A left robot hand needs a cover for its palm side. Origin: centre of the wrist's face; x toward the thumb, y out of the palm, z toward the fingers.

It meets the back cover at y −2, and is held by three 2.2 mm tapping screws. They come through a plate whose front face is y −8, at x, z: 11, 11; 0, 74; −2.7, 108, and reach 7 mm past that face.

The thumb grows from a ball of 42 mm, centred at x 21, y 13, z 54, and cut away behind, so that it covers 96° to each side of the thumb. It swings about an axis along z, from 20° to 90° measured from x toward y, and must stay free while the gap round it stays shut. Behind the ball a bracket reaches y 17.5. An actuator beside it reaches y 10, between z 41 and 54. Two more pass the screw at z 108, one on either side, 5.7 mm apart and up to y 4. Bent fingers sweep down to z 122.

Only handling loads act on it. Ten a year.

At ten a year a mould is out of the question for a shape like this, so it is sintered in PA12 with a 1.8 mm wall.

The outside follows a rounded palm, and swells into the ball of the thumb. Inside that swelling I cut a socket of 21.5 radius, which leaves the ball 0.5 of play. The mouth opens midway through the swing, at 55°. It reaches 75° to each side, 61° toward the wrist and 65° toward the fingers, so the thumb can pass through its whole range. But the ball covers only 96° to each side, and with 35° of swing each way it shuts the mouth to 61°, not 75°: at each end of the swing a gap of about 5 mm would open beside it, or 8 mm from the cover's outer edge. So a soft rubber lip, 15 mm wide and 0.8 thick, runs along both sides of the mouth: 5 mm of it are bonded on the outside, and 10 reach over the ball, 2 past the widest gap, where the thumb can push them aside.

Three posts of 5.4 mm stand on the plate, with 1.7 holes 8 deep for the screws. The highest has only 0.15 mm to the actuator on either side, and is filed if it rubs. The shell ends at z 121, clear of the bent fingers, and a lip there comes down to y 8.5.

With a plain 1.8 mm wall, the mouth's edge would thin to about 0.3 mm on the thumb's side of the hand, where the hollow runs up under it. Sintered PA12 needs about 0.8 mm, so I fill the hollow there round the socket: from x 30 outward and y 2 upward, between z 32 and 76. That backs the edge with at least 2 mm. Its thinnest place is then toward the little finger, with about 1 mm.

CAD program (build123d, mm):

```python
"""Palm shell left. The wrist's face, the brief's origin, lies at z = 26 here; x and y are the same."""

import functools
import math
from collections import namedtuple
from build123d import *

UP = (0, 0, 1)
LOW = (Align.CENTER, Align.CENTER, Align.MIN)
PLATE_Y = -8
PALM = [(26.2, 24, 24, -22, 22.5, 2, 6, 6, 10), (45, 31, 31.5, -19.5, 21.5, 2.7, 11, 10, 17.5), (65, 40.5, 42, -18, 21, 4, 18.5, 11.5, 21.5), (80, 42, 45, -17.5, 19.5, 4.3, 21, 13, 23),
        (96, 42, 43.5, -17, 16.5, 4.5, 21, 9.5, 20), (114, 42, 42.5, -17, 15.5, 4.7, 21, 4.5, 13.5), (134, 42, 42, -16.5, 17.5, 5, 21, 2, 7), (155, 41.5, 41.5, -16.5, 13, 5.2, 21, 0, 4)]
PALM_BLEND, PALM_END, PALM_LIP = 9, 147, 8.5  # the ball blends into the palm; under the fingers the palm's shell ends in a lip that comes down to this y
PALM_WALL, PALM_SPLIT, PALM_POSTS = 1.8, -2, ((11, 37), (0, 100), (-2.7, 134))  # x, z; the highest post stands between two actuators
SWING_AT = (21, 13, 81)
SWING_RANGE = (20, 90)
THUMB_BALL = 21
BALL_DROP = 1
BALL_GAP = 0.5
BALL_MOUTH = (75, 61, 65)  # degrees by which the palm bares the ball: to each side, toward the wrist and toward the fingers
MOUTH_BACKING = (30, 2, 44)  # the hollow is filled behind the mouth's edge: from this x outward, from this y upward, and so long
Drilled = namedtuple("Drilled", "at along d depth tap tap_depth pitch sink reamed", defaults=(0, 0, 0, 0, False))


def drill(holes):
    """Cuts drilled, tapped and countersunk holes into the part that is being built."""
    tools = []
    for h in holes:
        above = Plane(Vector(h.at) - Vector(h.along) * 0.5, z_dir=h.along)
        tool = Solid.make_cylinder(h.d / 2, h.depth + 0.5, above)
        if h.tap:
            tool = tool.fuse(Solid.make_cylinder(h.tap / 2, h.tap_depth + 0.5, above))
        if h.sink:
            tool = tool.fuse(Solid.make_cone(h.sink / 2 + 0.5, h.d / 2, (h.sink - h.d) / 2 + 0.5, above))
        tools.append(tool)
    add(tools, mode=Mode.SUBTRACT)


def polar(r, angle, z=0.0):
    return (r * math.cos(math.radians(angle)), r * math.sin(math.radians(angle)), z)


def outline(points, plane=Plane.XZ):
    """A sketch through (u, v) or (u, v, edge): a positive edge is a chamfer, a negative one a radius."""
    with BuildSketch(plane) as sketch:
        turning = sum(a[0] * b[1] - a[1] * b[0] for a, b in zip(points, [*points[1:], points[0]]))
        Polygon(*[p[:2] for p in points][::1 if turning > 0 else -1], align=None)
        for u, v, edge in (p for p in points if len(p) > 2):
            corner = vertices().sort_by_distance((u, v, 0))[0]
            chamfer(corner, edge) if edge > 0 else fillet(corner, -edge)
    return sketch.sketch


def even(rows, count):
    """Rows at even steps, on curves that pass through the given ones and never overshoot them."""
    steps = [math.hypot(b[0] - a[0], max(abs(v - u) for u, v in zip(a[1:5], b[1:5]))) for a, b in zip(rows, rows[1:])]
    rates = [[(v - u) / h for u, v in zip(a, b)] for a, b, h in zip(rows, rows[1:], steps)]
    slopes = [rates[0], *([2 * p * q / (p + q) if p * q > 0 else 0 for p, q in zip(a, b)] for a, b in zip(rates, rates[1:])), rates[-1]]
    out = []
    for i in range(count):
        s, k = i * sum(steps) / (count - 1), 0
        while k < len(steps) - 1 and s > steps[k]:
            s, k = s - steps[k], k + 1
        t, h = s / steps[k], steps[k]
        out.append([(1 + 2 * t) * (1 - t) ** 2 * a + t * (1 - t) ** 2 * h * p + t * t * (3 - 2 * t) * b + t * t * (t - 1) * h * q
                    for a, b, p, q in zip(rows[k], rows[k + 1], slopes[k], slopes[k + 1])])
    return out


def palm_section(z, little, thumb, back, palm, n, ball_x, ball_y, ball_r, wall):
    """The left palm's outline at a height; outside, it swells into the ball of the thumb."""
    middle, ball, fine = Vector((thumb - little) / 2, (back + palm) / 2, z), Vector(ball_x, ball_y, z), []
    for angle in range(-45, 315):
        x, y, _ = polar(1, angle)
        out = middle + Vector(x, y) * (abs(x / ((thumb + little) / 2 - wall)) ** n + abs(y / ((palm - back) / 2 - wall)) ** n) ** (-1 / n) - ball
        swollen = max(out.length, ball_r) + max(PALM_BLEND - abs(out.length - ball_r), 0) ** 2 / (4 * PALM_BLEND)
        fine.append(ball + (out if wall else out.normalized() * swollen))
    return Wire([Edge.make_spline([fine[(start + 9 * k) % 360] for k in range(21)], [(fine[k + 1] - fine[k - 1]) * 4.5 for k in (start, 180 - start)],
                                  parameters=list(range(21)), scale=False) for start in (0, 180)])


@functools.cache
def palm_body(hand, wall=0.0):
    """The outside of the palm or, with a wall, the room in it, which is open at both ends."""
    rows = even(PALM, 20)
    rows[0][0], rows[-1][0] = rows[0][0] - wall / 3, rows[-1][0] + wall / 3
    body = Solid.make_loft([palm_section(*row, wall) for row in rows])
    return body if hand > 0 else body.mirror(Plane.YZ)


def ball_socket(hand):
    """The room in which the thumb's ball swings, open toward the back, and the mouth that bares it."""
    (x, y, z), r, reach = SWING_AT, THUMB_BALL + BALL_GAP, 30
    wide, low, high = (math.tan(math.radians(a)) for a in BALL_MOUTH)
    centre, (u, v, _) = Vector(hand * x, y, z - BALL_DROP), polar(1, sum(SWING_RANGE) / 2)
    with BuildPart() as room:
        with BuildSketch(Plane(centre)):
            with BuildLine():
                arc = CenterArc((0, 0), r, 90, hand * 90)
                Polyline(arc @ 1, (-hand * r, PALM_SPLIT - y), (0, PALM_SPLIT - y), arc @ 0)
            make_face()
        revolve(axis=Axis(centre, (0, 1, 0)))
    with BuildPart() as mouth:
        for out in (2, reach):
            with BuildSketch(Plane(centre, x_dir=UP, z_dir=(hand * u, v, 0)).offset(out)):
                with Locations((out * (high - low) / 2, 0)):
                    Ellipse(out * (high + low) / 2, out * wide)
        loft(ruled=True)
    return room.part, mouth.part


def palm_half(hand, side, start, r):
    """One side's shell, with its posts from that y outward."""
    posts = [(Plane((x, start, z), z_dir=(0, side, 0)) * Cylinder(r, 40, align=LOW)) & palm_body(hand, PALM_WALL / 2) for x, z in PALM_POSTS]
    half = split(palm_body(hand), Plane.ZX.offset(PALM_SPLIT + side * 0.1), Keep.TOP if side > 0 else Keep.BOTTOM)
    return half, posts


hand = 1

(half, posts), socket = palm_half(hand, 1, PLATE_Y, 2.7), ball_socket(hand)
room = palm_body(hand, PALM_WALL) - Pos(0, PALM_LIP, PALM_END - 3) * Box(100, 20, 20, align=(Align.CENTER, Align.MIN, Align.MIN))
start, low, long = MOUTH_BACKING
room = room - Pos(hand * (start + 10), low, SWING_AT[2] - BALL_DROP) * Box(20, 20, long, align=(Align.CENTER, Align.MIN, Align.CENTER))
with BuildPart() as shell:
    add(half)
    extrude(outline([(-5, 0), (50, 0), (50, PALM_END - 20), (PALM_LIP + 4, PALM_END, -12), (-5, PALM_END)], Plane.YZ), 60, both=True, mode=Mode.INTERSECT)
    for cut in (room, *socket):
        add(cut, mode=Mode.SUBTRACT)
    add(posts)
    drill([Drilled((x, PLATE_Y, z), (0, 1, 0), 1.7, 8) for x, z in PALM_POSTS])

result = shell.part  # a rubber lip is bonded on along both sides of the mouth
```
